A thermal fuse guards a transformer coil against overheating. This part places the fuse on the coil and insulates the joint beside it.

Datum: the middle of the coil's flat face; y along the coil.

- The flat is 25.6 mm wide in x and 35.1 mm long in y, between two flanges. Its surface is thin tape over a 24 V winding.
- Fuse: 2.5 mm diameter, 10 mm long, along y, centred at x = 7, y = 7. It must touch the coil's tape to feel its heat.
- The fuse's lead has a soldered splice at x = 7, y = -7, at mains voltage. It must not rest on the coil's tape.
- A flat pad is laid over the fuse and wrapped down, so this part stays below the fuse's top.
- Up to 130 °C; varnished afterwards.
- Yearly need: 100,000.

The fuse wants contact with the coil and the splice wants insulation from it. A flat card with a window does both. Aramid paper stands the heat and the varnish, and a steel-rule die cuts the whole outline in one stroke.

The card is 25 x 28 mm, inside the 25.6 mm flat and clear of both flanges, with 1 mm corners. At 0.5 mm thick it lies well below the 2.5 mm fuse, so the pad bears on the fuse and keeps it against the coil.

The window is 3 x 10.5 mm, centred at x = 7, y = 7. That gives the fuse 0.25 mm of play at each end. Its round body is only 2 mm wide at the height of the card's top face, so it has 0.5 mm at each side: it drops in by hand and can't wander further. The splice at y = -7 lies on solid card.

The narrowest strip, between the window and the card's end, is 1.75 mm.

CAD program (build123d, mm):

```python
"""Primary carrier."""

from build123d import *

PRIMARY_PITCH = 14  # of the transformer's mains tabs; the fuse lies midway between two
FIBRE_T, FIBRE_R, CARD = 0.5, 1, (25, 28)
FUSE_D = 2.5
THERMAL_FUSE_L = 10
FUSE_Y = 7
FUSE_PLAY = 0.5
LEAD_X = PRIMARY_PITCH / 2  # the fuse's and the splice's x


def fibre_card(size, thickness):
    with BuildPart() as card:
        with BuildSketch():
            RectangleRounded(*size, FIBRE_R)
        extrude(amount=thickness)
    return card.part


fuse_length = THERMAL_FUSE_L

with BuildPart() as card:
    add(fibre_card(CARD, FIBRE_T))
    with BuildSketch():
        with Locations((LEAD_X, FUSE_Y)):
            RectangleRounded(FUSE_D + FUSE_PLAY, fuse_length + FUSE_PLAY, FUSE_PLAY)
    extrude(amount=FIBRE_T, mode=Mode.SUBTRACT)

result = card.part
```
